- The driven axle of a small floor robot: one bevel gear turns it, and it turns two wheels.
- Distances from the middle of the axle:
  - bearings in both housing walls: 13.5 to 15.5, bore 3.2; the housing parts along the axle's centreline, and the axle is laid in with its gear and wheels on
  - wheels, one at each end: blind bores of 2.92, from 15.7 to 29.0
  - gear, on one side only: pressed from 7.2 to 12.7, pushed on from that end. Its bore is made to suit the axle.
- The gear must stop at 7.2 without a gauge. The mating gear's teeth pass 3.7 from the axle's centreline.
- Each wheel carries 2.3 N, centred at 23. Torque is 33 mN m running, 100 stalled, at 124 rpm.
- Quantity: 100,000 a year.

The wheels' bores set 3 mm at both ends, and the blind bores set the length at 58. The wheels bend the axle little: 2.3 N × 8.5 mm from the wall's middle gives 7 MPa. The gear's teeth bend it more: stalled, 100 mN m at their mean radius of 5 mm is 20 N, 8 from the axle's middle, which gives 35 MPa in the 3 mm shaft beside the collar. Stall torque adds 19 MPa in shear. Together they stay under 60 MPa. Mild cold-heading steel is ample.

The gear is the awkward neighbour, because it has to pass over the end where a wheel will grip. If both seats were 3 mm, the gear's bore would be scraped by the wheel's knurl on the way. So the gear's seat is 3.5 across, from 7.2 to 12.7, with a short cone down to 3 that leads the gear on.

The model draws the axle plain. Before it is made, a straight knurl 0.1 over size must be added where each wheel and the gear grip, and kept out of the bearings. At 3.1 the wheel's knurl still passes freely through the gear's bore of about 3.4.

A collar 4.8 across and 0.9 thick stops the gear at 7.2. At 2.4 mm radius it stays 1.3 clear of the passing teeth. The blank is wire of seat thickness, reduced at both ends, with the collar upset. The ends are chamfered by 0.3.

The model, in CadQuery:

```python
"""Axle, standing on z = 0: its middle is at z = 29, and the gear's side is up."""

import cadquery as cq

AXLE_D = 3
AXLE_L = 58
SEAT_D, SEAT_Y, SEAT_END, COLLAR_D, COLLAR_H = 3.5, 7.2, 12.7, 4.8, 0.9  # the gear's seat, measured from the axle's middle, and the collar against which the gear is pressed home


def turned(*profile):
    """A profile of (radius, height) revolved about z."""
    return cq.Workplane("XZ").polyline(profile).close().revolve(360, (0, 0), (0, 1))


def shaft_profile(d, length, steps=()):
    """Chamfered at both ends; steps are the (radius, height) of a collar or seat between them."""
    end = d / 10
    return [(0, 0), (d / 2 - end, 0), (d / 2, end), *steps, (d / 2, length - end), (d / 2 - end, length), (0, length)]


def collar(d, across, low, high):
    return [(d / 2, low), (across / 2, low), (across / 2, high), (d / 2, high)]


def axle_profile():
    """The gear's seat is thicker than the wheel's knurl, over which the gear has to pass."""
    stop, end = AXLE_L / 2 + SEAT_Y, AXLE_L / 2 + SEAT_END
    return shaft_profile(AXLE_D, AXLE_L, [*collar(AXLE_D, COLLAR_D, stop - COLLAR_H, stop)[:3], (SEAT_D / 2, stop), (SEAT_D / 2, end), (AXLE_D / 2, end + 0.5)])


result = turned(*axle_profile())
```
